A sound cover over a vibratory feeder has a welded frame of 30 mm square steel tube. One side needs a panel that closes it and still lets a feeding track through.

The clear opening between the tubes is 640 mm wide and 567 mm high. Its lower left corner, seen from outside, is the datum. The track with its drive is 44 mm wide and crosses the panel's plane 27° off square, centred 335 mm from the left. Once in place, parts and screws on it reach 482 mm up. It is slid in along its own line after the cover stands, and its foot then passes at 285 mm. Cables run beside it, as far left as 284 mm and no lower than 325 mm. The track vibrates and must not touch the panel.

Sound-absorbing foam is glued to the inside. One per machine, six machines a year.

The panel fills the frame's opening but for 1 mm along each edge, which makes it 638 × 565 mm. At the full 640 × 567 mm it would have no play, and a welded frame easily comes out 1 mm tight, so that it would not go in. Its edges are welded to the tubes all round, and the weld closes the gap to sound. It is 1.5 mm steel DC01: it welds to the frame, and the foam damps it. The port is placed from the opening's corner, so it lies 1 mm nearer to the panel's own left and lower edges.

The port should be no larger than what passes. Across the panel, the skewed track takes 44 / cos 27° = 49 mm, from about 310 to 360 mm. The cables reach 284 mm. A port from 275 to 385 mm clears the cables by 9 mm and the vibrating track by 25 mm.

Its sill lies at 275 mm, 10 mm under the foot that has to slide through, and its head at 505 mm, 23 mm over the tallest item. So the port is 110 × 230 mm. Its corners have a radius of 8 mm.

Panel and port are laser cut in one pass, with no folds, and powder coated with the frame after welding.

CAD program (FreeCAD, mm):

```python
"""Rear port panel."""

import FreeCAD as App
import Part
from FreeCAD import Vector

REAR_STAND = dict(x=2100, y=150, length=700, width=700, bottom=110, top=455, tube=50, bays=1)
TOP_T = 10
PANEL_T = 1.5
PANEL_PLAY = 1  # along each edge, since a welded frame may come out tight; the weld closes it
REAR_HOOD = dict(REAR_STAND, bottom=REAR_STAND["top"] + TOP_T, top=1092, tube=30)
TRACK_PORT = (110, 1000)  # opening for the track: its width, and the height of its head above the floor
REAR_PORT_Y = 490
REAR_PORT_SILL = 770


def span_y(frame):
    return (frame["width"] - frame["tube"]) / frame["bays"] - frame["tube"]


def span_z(frame):
    return frame["top"] - frame["bottom"] - 2 * frame["tube"]


def track_port(y, sill, floor, thickness):
    width, head = TRACK_PORT
    port = Part.makeBox(width, head - sill, thickness, Vector(y - width / 2, sill - floor, 0))
    corners = [e for e in port.Edges if e.BoundBox.ZLength > thickness / 2]
    return port.makeFillet(8, corners)


def ported_plate(length, height, thickness, *port):
    """Goes into an opening of length x height, whose lower left corner is the origin."""
    plate = Part.makeBox(length - 2 * PANEL_PLAY, height - 2 * PANEL_PLAY, thickness, Vector(PANEL_PLAY, PANEL_PLAY, 0))
    return plate.cut(track_port(*port, thickness))


result = ported_plate(span_y(REAR_HOOD), span_z(REAR_HOOD), PANEL_T, REAR_HOOD["y"] + REAR_HOOD["width"] - REAR_HOOD["tube"] - REAR_PORT_Y, REAR_PORT_SILL, REAR_HOOD["bottom"] + REAR_HOOD["tube"])
Part.show(result)
```
